We need the housing and backbone of a vertical probe drive, 150 a year. Datum: the lead screw's axis at the lower end, y to the rear. Inside go a 42.3 mm square motor, from z 358 to 409, on a plate 8 thick, and a 9 mm guide rail 246 long at x −9, centred at z 225, on the plane y 23. Below the rail a buffer block stops the slide; two M3 screws hold it through the back, at x −17.5 and −9.5, z 95.5. A tongue 7 wide leaves through the front at x −9 and sweeps z 64 to 345. A carriage on the left, at x −28.5, takes M4 screws at (y, z) = (−8.5, 66), (8.5, 51.5) and (16, 57), and has 3 mm dowels, 2.3 long, at y −9.5 and 8.5, z 59; the drive must also mount 40 mm higher. A cable board of 34 x 36 at z 29 is serviced from behind. End plates screw on at x ±25. Probes at y −37 push up with 45 N.

A long closed box with the same features all along suits an extrusion, in 6063-T6. The screw ports for the end plates run down both side walls. They leave 43 mm between them for the 42.3 motor, and that makes the column 57 wide. Walls are 2.5 mm; the back is 5, because rail and motor plate hang on it with sunk screws.

The front slot is 13 wide, from z 62 to 350. The rest of the front stays closed, which ties the box together at both ends. Along the slot the section is open: still stiff in bending, but softer in twist. Slotted from end to end, it would be about a hundred times softer than a closed box; the closed ends keep the slot's edges from sliding past each other. Were they rigid, a warping constant of 3.2 × 10⁸ mm⁶ over 288 mm would give 12 × 69 000 × 3.2 × 10⁸ / 288² = 3.2 × 10⁹ N mm², against 1.0 × 10¹⁰ for the closed box. They give a little, so the column is several times softer. The probes' upward push bends the column and hardly twists it.

Side screws pass beside the ports, and 7.8 mm holes in the right wall let head and key through. A second set 40 mm lower lifts the drive. The push makes 1.6 N m about dowels 18 apart. With its share of the 45 N, the worse one bears 114 N on 3 by 2.3 mm, or 17 MPa.

A 40 by 42 opening at the rear gives access to the board. At 410 long the column just covers the motor. Sawn, milled, drilled in a jig and anodised.

The part in build123d (millimetres):

```python
"""Z column."""

import math
from build123d import *

X, Y, Z = Vector(1, 0, 0), Vector(0, 1, 0), Vector(0, 0, 1)
CUT = Mode.SUBTRACT
CORE = {2.5: 2.05, 3: 2.5, 4: 3.3, 5: 4.2, 6: 5, 6.35: 5.5, 8: 7, 10: 9, 12: 11, 16: 14.5}
CLEAR = {3: 3.4, 4: 4.5, 5: 5.5, 6: 6.6}
COUNTERBORE = {3: 6.2, 4: 7.8, 5: 9.5, 6: 11}
SUNK_HEAD = 2.24  # ISO 10642: head over thread
PRESS = 0.02
DOWEL_D = 3
BUFFER_L = 12
STOP_T = 9
STOP_SCREW_PITCH = 8


def grid(xs, ys, zs):
    """Every point that the listed coordinates give."""
    xs, ys, zs = [v if isinstance(v, (list, tuple)) else [v] for v in (xs, ys, zs)]
    return [Vector(x, y, z) for x in xs for y in ys for z in zs]


def both(half, middle=0):
    return [middle - half, middle + half]


def row(count, pitch, middle=0):
    return [middle + (k - (count - 1) / 2) * pitch for k in range(count)]


def moved(points, by):
    return [Vector(p) + by for p in points]


ARM_AT = Vector(-78, 148, 333)
Y_RAIL_Z = 4
COLUMN_AT = Vector(-26.5, -140, 280)
Z_RANGE = (-188, 2)
COLUMN_W = 57
COLUMN_FRONT = -25
COLUMN_REAR = 28
COLUMN_L = 410
COLUMN_R = 6
SLOT_X, SLOT_W, SLOT_LOW, SLOT_TOP = -9, 13, 62, 350
COLUMN_WALL, COLUMN_BACK, COLUMN_BOSS = 2.5, 5, 7
COLUMN_PORTS = grid(both(25), 0, 0)
COLUMN_INSIDE = COLUMN_REAR - COLUMN_BACK
COLUMN_MOUNTS, COLUMN_RAISE = [Vector(0, -8.5, 9), Vector(0, 8.5, -5.5), Vector(0, 16, 0)], 40  # a second set of holes lifts the drive over tall vessels
COLUMN_DOWELS = grid(0, (-9.5, 8.5), 2)
COLUMN_MOUNT_Z = ARM_AT.Z + Y_RAIL_Z - COLUMN_AT.Z
Z_PLATE_T = 8
Z_RAIL_HOLES = row(3, 40, -70) + row(3, 40, 70)
Z_PLATE_SCREWS = both(8)
SLIDE_H = 36
SLIDE_Z = SLOT_TOP - BUFFER_L - Z_RANGE[1] - SLIDE_H / 2
Z_MIDDLE = SLIDE_Z + sum(Z_RANGE) / 2
HATCH = (40, 42)
HATCH_AT = Vector(0, COLUMN_REAR, 31)
HATCH_SCREWS = grid(0, 0, both(26))


def frame(point, z_dir=Z, x_dir=None):
    z_dir = Vector(z_dir)
    return Plane(origin=point, z_dir=z_dir, x_dir=x_dir or (Y if abs(z_dir.X) > 0.9 else X))


def front(y=0):
    """Sketch plane with x to the right and z up; its normal points to the front."""
    return frame((0, y, 0), -Y)


def level(z=0):
    return frame((0, 0, z))


def shape(*corners):
    """A polygon; a third number rounds that corner."""
    with BuildSketch() as sketch:
        Polygon(*[c[:2] for c in corners], align=None)
        for u, v, *radius in corners:
            if radius and radius[0]:
                fillet(sketch.vertices().sort_by_distance((u, v, 0))[0], radius[0])
    return sketch.sketch


def oblong(u0, u1, v0, v1, r=0):
    return shape((u0, v0, r), (u1, v0, r), (u1, v1, r), (u0, v1, r))


def prism(plane, sketch, depth, mode=Mode.ADD):
    extrude(plane * sketch, amount=abs(depth), dir=plane.z_dir * math.copysign(1, depth), mode=mode)


def lathe(profile, points=((0, 0, 0),), along=Z, mode=Mode.ADD):
    """Revolves (radius, height) corners about an axis through each point."""
    with BuildPart() as turned:
        revolve(Plane.XZ * shape(*profile), Axis.Z)
    with Locations(*[frame(p, along) for p in points]):
        add(turned.part, mode=mode)


def rod(points, along, d, length, mode=Mode.ADD):
    with Locations(*[frame(p, along) for p in points]):
        Cylinder(d / 2, length, align=(Align.CENTER, Align.CENTER, Align.MIN), mode=mode)


def drill(points, along, d, depth):
    rod(points, along, d, depth, CUT)


def countersink(points, along, m, depth):
    head, hole = SUNK_HEAD * m / 2, CLEAR[m] / 2
    lathe([(0, 0), (head, 0), (hole, head - hole), (hole, depth), (0, depth)], points, along, CUT)


def stop_screws(at, facing, wall):
    """Behind the wall that carries a buffer block."""
    return [at - facing * STOP_T / 2 + facing.cross(Y) * side + Y * wall for side in both(STOP_SCREW_PITCH / 2)]


def column_outline():
    half = COLUMN_W / 2
    return shape((-half, COLUMN_FRONT, COLUMN_R), (half, COLUMN_FRONT, COLUMN_R), (half, COLUMN_REAR, 2), (-half, COLUMN_REAR, 2))


def column_section():
    x, y, boss, tip = COLUMN_W / 2 - COLUMN_WALL, COLUMN_FRONT + COLUMN_WALL, COLUMN_BOSS / 2 + 0.5, COLUMN_PORTS[1].X - COLUMN_BOSS / 2
    side = [(x, y, COLUMN_R - COLUMN_WALL), (x, -boss, 1), (tip, -boss, 3), (tip, boss, 3), (x, boss, 1), (x, COLUMN_INSIDE, 1)]
    with BuildSketch() as section:
        add(column_outline())
        add(shape(*side, *[(-u, v, r) for u, v, r in side[::-1]]), mode=CUT)
        with Locations(*COLUMN_PORTS):
            Circle(CORE[4] / 2, mode=CUT)
    return section.sketch


Z_RAIL_SCREWS = grid(SLOT_X, COLUMN_REAR, [Z_MIDDLE + z for z in Z_RAIL_HOLES])
Z_PLATE_BOLTS = grid(Z_PLATE_SCREWS, COLUMN_REAR, SLOT_TOP + Z_PLATE_T / 2)
Z_STOP = Vector(-13.5, COLUMN_INSIDE, SLIDE_Z - SLIDE_H / 2 + Z_RANGE[0] - BUFFER_L)

with BuildPart() as column:
    prism(level(), column_section(), COLUMN_L)
    with BuildSketch() as slot:
        with Locations((SLOT_X, (SLOT_LOW + SLOT_TOP) / 2)):
            SlotOverall(SLOT_TOP - SLOT_LOW, SLOT_W, rotation=90)
    prism(front(COLUMN_FRONT), slot.sketch, -COLUMN_WALL, CUT)
    drill(COLUMN_PORTS, Z, 4, 16)
    drill(moved(COLUMN_PORTS, Z * COLUMN_L), -Z, 4, 11)
    countersink(Z_RAIL_SCREWS, -Y, 4, COLUMN_BACK)
    countersink(Z_PLATE_BOLTS, -Y, 3, COLUMN_BACK)
    drill(stop_screws(Z_STOP, Z, COLUMN_BACK), -Y, CLEAR[3], COLUMN_BACK)
    prism(frame(HATCH_AT, -Y), oblong(*both(HATCH[0] / 2), *both(HATCH[1] / 2), 3.5), COLUMN_BACK, CUT)
    drill(moved(HATCH_SCREWS, HATCH_AT), -Y, 3, COLUMN_BACK)
    for z in (COLUMN_MOUNT_Z, COLUMN_MOUNT_Z - COLUMN_RAISE):
        left, right = grid(both(COLUMN_W / 2), 0, z)
        drill(moved(COLUMN_MOUNTS, left), X, CLEAR[4], COLUMN_WALL)
        drill(moved(COLUMN_DOWELS, left), X, DOWEL_D + PRESS, COLUMN_WALL)
        drill(moved(COLUMN_MOUNTS, right), -X, COUNTERBORE[4], COLUMN_WALL)

result = column.part
```
